This cover closes the gear room of a micro servo and hangs the servo in a model helicopter's frame. Datum, mm: frame face z=0, output end x=0, mid-plane y=0.
- Frame: opening 20.5x8.8; M2 screws at x −1.9 and 22.1; 31 free along it.
- Middle case: outline 20.2x8.5, top z=0, spigot 0.4 high, 0.65 inside the outline, its corners cut back to radius 1.1 round the two self-tapping screws.
- Output, x=4.7: wheel Ø6.94 up to z 6.05; journal Ø4 to z 8.4, 25 N sideways; horn above z 8.5.
- Its lug: radius 2.6 to 3.48, 40° wide, top z 6.85, centred toward −x; must stop at 90° each way, 16 N.
- Pin Ø0.8, x=9.2, end z 7.5; wheel Ø7.04 to z 3.45, gear top z 6.2.
- Pin Ø0.6, x=13.7, end z 4.75; wheel Ø7.06 to z 1.8, gear top z 3.5.
- Ø1 self-tapping screws reach z 3.15 at (1.1, −3.15) and (19.1, 3.15).
- Dusty air; 50,000 yearly.

The wheels nearly fill the width, so the walls are 0.6 to 0.7 mm and leave about 0.1 mm beside the teeth. PA6, injection moulded and parted at the ears' underside, needs no slide.

- Ears 0.7 mm thick and 28 mm over all carry 2.1 mm holes for the M2 screws.
- The journal runs in a 4.04 mm bore. Its boss hangs under the tower's ceiling and makes the bearing about 2 mm long.
- Bosses of 1.8 mm hang down to z 3.6 and 6.3. They hold the pins' upper ends and stop each gear stack 0.1 mm above its top.
- The pin seats reach z 4.95 and 7.7, above the panel and the tower. A round boss outside closes one, and the ridge, 0.6 mm high, closes the other.
- Two shoulders from z 6.25 upward meet the lug at 90° each way, over 0.6 mm of its height.
- Screw pilots of 0.8 mm end at z 3.8, beyond the screw tips.

The part in CadQuery (millimetres):

```python
"""Top cover."""

from math import cos, radians, sin, sqrt
import cadquery as cq

LENGTH, WIDTH, CORNER = 20.2, 8.5, 0.7
MIDDLE = LENGTH / 2
DRAFT = 0.6
TOP_Z = 4.8
SEAM_BREAK = 0.1
EDGE = 0.2
NOSE_R = 0.8
WALL = 0.6
TOWER_WALL, THICK_CEILING_X, PILOT_DEPTH = 0.7, 13.2, 3.8
ROOT_R = 0.15
EAR_SPAN, EAR_STRAIGHT, EAR_THICK = 28.0, 24.2, 0.7
EAR_HOLE, EAR_PITCH = 2.1, 24.0  # clear for M2 frame screws
TOWER_R, SIDE_TOWER_R, TOWER_Z = 4.3, 2.5, 7.6
RIDGE_WIDTH, RIDGE_END, COLLAR_R, RIDGE_Z = 2.9, 11.4, 2.6, 8.2
PANEL_DEPTH, PANEL_RIM, PANEL_END = 0.2, 0.55, 1.0
BOSS_D, BOSS_Z = 2.1, 5.6
DIMPLE_D, DIMPLE_DEPTH, PIP_D = 2.1, 0.3, 0.9
PANEL_Z = TOP_Z - PANEL_DEPTH
CEILING_Z = PANEL_Z - WALL
TOWER_CEILING_Z = TOWER_Z - WALL
SCREW_INSET, POST_R = 1.1, 1.05
SCREW_PLACES = [(SCREW_INSET, SCREW_INSET - WIDTH / 2), (LENGTH - SCREW_INSET, WIDTH / 2 - SCREW_INSET)]
CASE_SCREW_PITCH = 0.32
CASE_SCREW_CLEAR = 1.15
CASE_SCREW_PILOT = 0.8
STAGES = [(0.15, 10, 26, 1.91, 4.12), (0.18, 12, 38, 2.67, 7.06), (0.18, 12, 38, 2.67, 7.06), (0.25, 9, 27, 2.93, 7.04), (0.3, 8, 22, 3.2, 6.94)]
CENTRES = [module * (pinion + wheel) / 2 for module, pinion, wheel, *_ in STAGES]
OUTPUT_X = 4.7
PIN_B_X = OUTPUT_X + CENTRES[4]
PIN_A_X = PIN_B_X + CENTRES[1]
MOTOR_X = PIN_A_X + CENTRES[0]
PIN_A_D = 0.6
PIN_B_D = 0.8
PIN_ROOM = 0.2
FACE_GAP = 0.05
END_PLAY = 0.2
PIN_A_Z, PIN_A_LENGTH, PIN_B_Z, PIN_B_LENGTH = -2.25, 7, -3.5, 11
WHEEL_4 = (2.05, 3.45)
OUTPUT_WHEEL = (3.7, 6.05)
GEAR_3_TOP = WHEEL_4[1] + FACE_GAP
GEAR_4_TOP = 6.2
HANGER_D = 1.8
HANGER_A_Z, HANGER_B_Z = (top + END_PLAY - 2 * FACE_GAP for top in (GEAR_3_TOP, GEAR_4_TOP))
LEAD_IN = 0.1
LEAD_IN_DEPTH = 0.3
SLIP_PLAY = 0.01
JOURNAL_D, JOURNAL_PLAY, BEARING_D = 4.0, 0.04, 5.0  # the output's bearing is a boss under the tower's ceiling
BEARING_Z = OUTPUT_WHEEL[1] + END_PLAY / 2
TRAVEL = 90
LUG_HALF = 20
STOP_ARC = 18
STOP_Z = 6.25


def polar(radius, angle):
    return radius * cos(radians(angle)), radius * sin(radians(angle))


def case_block(height):
    """The case seen along the output, drawn up from the seam and narrowing on the way."""
    outline = cq.Sketch().rect(LENGTH, WIDTH).vertices().fillet(CORNER)
    return cq.Workplane("XY", origin=(MIDDLE, 0, 0)).placeSketch(outline).extrude(height, taper=DRAFT)


def room_outline():
    """The inside of the case's walls, less the two screw posts."""
    left, right, side = WALL, LENGTH - WALL, WIDTH / 2 - WALL
    corner = max(CORNER - WALL, EDGE)
    (x1, y1), (x2, y2) = SCREW_PLACES
    return (
        cq.Workplane("XY")
        .moveTo(left, y1 + POST_R)
        .lineTo(x1, y1 + POST_R)
        .tangentArcPoint((x1 + POST_R, y1), relative=False)
        .lineTo(x1 + POST_R, -side)
        .lineTo(right - corner, -side)
        .tangentArcPoint((right, corner - side), relative=False)
        .lineTo(right, y2 - POST_R)
        .lineTo(x2, y2 - POST_R)
        .tangentArcPoint((x2 - POST_R, y2), relative=False)
        .lineTo(x2 - POST_R, side)
        .lineTo(left + corner, side)
        .tangentArcPoint((left, side - corner), relative=False)
        .close()
    )


def tower_outline(z, inset=0.0):
    """Two round towers, blended where they meet."""
    tower_r, side_r = TOWER_R - inset, SIDE_TOWER_R - inset
    # centre of the blend, seen from the output
    reach, side_reach, span = TOWER_R + EDGE, SIDE_TOWER_R + EDGE, PIN_B_X - OUTPUT_X
    x = (reach**2 - side_reach**2 + span**2) / (2 * span)
    y = sqrt(reach**2 - x**2)
    # where the blend touches each tower
    x1, y1 = OUTPUT_X + x * tower_r / reach, y * tower_r / reach
    x2, y2 = PIN_B_X + (x - span) * side_r / side_reach, y * side_r / side_reach
    return (
        cq.Workplane("XY", origin=(0, 0, z))
        .moveTo(x1, y1)
        .threePointArc((OUTPUT_X - tower_r, 0), (x1, -y1))
        .tangentArcPoint((x2, -y2), relative=False)
        .threePointArc((PIN_B_X + side_r, 0), (x2, y2))
        .tangentArcPoint((x1, y1), relative=False)
        .close()
    )


def cylinder(x, y, z, diameter, height):
    return cq.Workplane("XY", origin=(x, y, z)).circle(diameter / 2).extrude(height)


def turned(x, y, z, profile):
    """A profile of (radius, height) points, turned about an upright axis."""
    return cq.Workplane("XZ", origin=(x, y, z)).polyline(profile).close().revolve(360, (0, 0, 0), (0, 1, 0))


def bore(x, y, z, diameter, depth, mouth_r, mouth_depth):
    """A blind hole going up, with a conical mouth."""
    radius = diameter / 2
    return turned(x, y, z, [(0, 0), (mouth_r, 0), (radius, mouth_depth), (radius, depth), (0, depth)])


def sector(x, z, inner, outer, start, end, height):
    middle = (start + end) / 2
    return (
        cq.Workplane("XY", origin=(x, 0, z))
        .moveTo(*polar(inner, start))
        .lineTo(*polar(outer, start))
        .threePointArc(polar(outer, middle), polar(outer, end))
        .lineTo(*polar(inner, end))
        .threePointArc(polar(inner, middle), polar(inner, start))
        .close()
        .extrude(height)
    )


def top_cover_room():
    """The gear room inside the top cover."""
    room = room_outline().extrude(CEILING_Z, taper=DRAFT).faces(">Z").edges().fillet(ROOT_R)
    tower_start = CEILING_Z - 2 * ROOT_R
    room = room.union(
        tower_outline(tower_start, TOWER_WALL)
        .extrude(TOWER_CEILING_Z - tower_start, taper=DRAFT)
        .faces(">Z").edges().fillet(ROOT_R)
    )
    # thicker ceiling behind the dimple
    room = room.cut(
        cq.Workplane("XY", origin=(THICK_CEILING_X, 0, CEILING_Z - DIMPLE_DEPTH))
        .box(LENGTH, WIDTH, DIMPLE_DEPTH, centered=(False, True, False))
    )
    # bosses that hold the pins and set the gears' end play
    for x, z in ((PIN_A_X, HANGER_A_Z), (PIN_B_X, HANGER_B_Z)):
        room = room.cut(cylinder(x, 0, z, HANGER_D, TOP_Z))
    # the bearing's boss, and two shoulders that stop the output gear's lug
    room = room.cut(cylinder(OUTPUT_X, 0, BEARING_Z, BEARING_D, TOP_Z))
    stop = 180 - TRAVEL - LUG_HALF
    for start in (stop - STOP_ARC, -stop):
        room = room.cut(sector(OUTPUT_X, STOP_Z, JOURNAL_D / 2, TOWER_R, start, start + STOP_ARC, TOP_Z))
    # pin seats and screw pilots
    for x, d, z, end in ((PIN_A_X, PIN_A_D, HANGER_A_Z, PIN_A_Z + PIN_A_LENGTH), (PIN_B_X, PIN_B_D, HANGER_B_Z, PIN_B_Z + PIN_B_LENGTH)):
        room = room.union(bore(x, 0, z, d + SLIP_PLAY, end + PIN_ROOM - z, d / 2 + 1.5 * LEAD_IN, LEAD_IN_DEPTH))
    for x, y in SCREW_PLACES:
        room = room.union(bore(x, y, 0, CASE_SCREW_PILOT, PILOT_DEPTH, CASE_SCREW_CLEAR / 2, CASE_SCREW_PITCH))
    # the output gear's bearing
    return room.union(
        bore(OUTPUT_X, 0, BEARING_Z, JOURNAL_D + JOURNAL_PLAY, RIDGE_Z - BEARING_Z, JOURNAL_D / 2 + 1.5 * LEAD_IN, LEAD_IN_DEPTH)
    )


tower = (
    tower_outline(PANEL_Z)
    .extrude(TOWER_Z - PANEL_Z, taper=DRAFT)
    .faces(">Z").edges().fillet(EDGE)
    .intersect(case_block(RIDGE_Z))
)

# collar round the output, and the ridge over pin B
ridge = (
    cylinder(OUTPUT_X, 0, TOWER_Z, 2 * COLLAR_R, RIDGE_Z - TOWER_Z)
    .union(
        cq.Workplane("XY", origin=((OUTPUT_X + RIDGE_END) / 2, 0, TOWER_Z))
        .slot2D(RIDGE_END - OUTPUT_X, RIDGE_WIDTH)
        .extrude(RIDGE_Z - TOWER_Z)
    )
    .edges("|Z").edges("<X").fillet(2 * EDGE)
    .faces(">Z").edges().fillet(EDGE / 2)
)

ear_left, ear_right = MIDDLE - EAR_STRAIGHT / 2, MIDDLE + EAR_STRAIGHT / 2
plate = (
    cq.Sketch()
    .segment((ear_left, -WIDTH / 2), (ear_right, -WIDTH / 2))
    .arc((ear_right, -WIDTH / 2), (MIDDLE + EAR_SPAN / 2, 0), (ear_right, WIDTH / 2))
    .segment((ear_right, WIDTH / 2), (ear_left, WIDTH / 2))
    .arc((ear_left, WIDTH / 2), (MIDDLE - EAR_SPAN / 2, 0), (ear_left, -WIDTH / 2))
    .assemble()
    .vertices()
    .fillet(2 * EDGE)
)
ears = (
    cq.Workplane("XY")
    .placeSketch(plate)
    .extrude(EAR_THICK, taper=DRAFT)
    .faces(">Z").edges().chamfer(SEAM_BREAK)
)

cover = case_block(TOP_Z).faces(">Z").edges().fillet(EDGE)
# rounded edge at the motor end
flank = (
    cq.Workplane("XY")
    .box(LENGTH, 2 * WIDTH, TOP_Z, centered=(False, True, False))
    .edges(">X and >Z").fillet(NOSE_R)
)
cover = cover.intersect(flank)
# sunk panel
panel = (
    cq.Workplane("XY", origin=(OUTPUT_X, 0, PANEL_Z))
    .box(LENGTH - PANEL_END - OUTPUT_X, WIDTH - 2 * PANEL_RIM, PANEL_DEPTH, centered=(False, True, False))
    .edges("|Z").fillet(EDGE)
)
cover = cover.cut(panel).union(tower).union(ridge)
# boss over pin A
boss = cylinder(PIN_A_X, 0, PANEL_Z, BOSS_D, BOSS_Z - PANEL_Z).faces(">Z").edges().fillet(EDGE / 2)
cover = cover.union(boss)
# dimple with its pip, over the motor
dimple = turned(MOTOR_X, 0, PANEL_Z - DIMPLE_DEPTH, [
    (0, DIMPLE_DEPTH / 2),
    (PIP_D / 2 - EDGE / 2, DIMPLE_DEPTH / 2),
    (PIP_D / 2, 0),
    (DIMPLE_D / 2 - EDGE, 0),
    (DIMPLE_D / 2, DIMPLE_DEPTH),
    (0, DIMPLE_DEPTH),
])
cover = cover.cut(dimple).union(ears)
for side in (-1, 1):
    cover = cover.cut(cylinder(MIDDLE + side * EAR_PITCH / 2, 0, 0, EAR_HOLE, EAR_THICK))
cover = cover.cut(top_cover_room())

result = cover
```
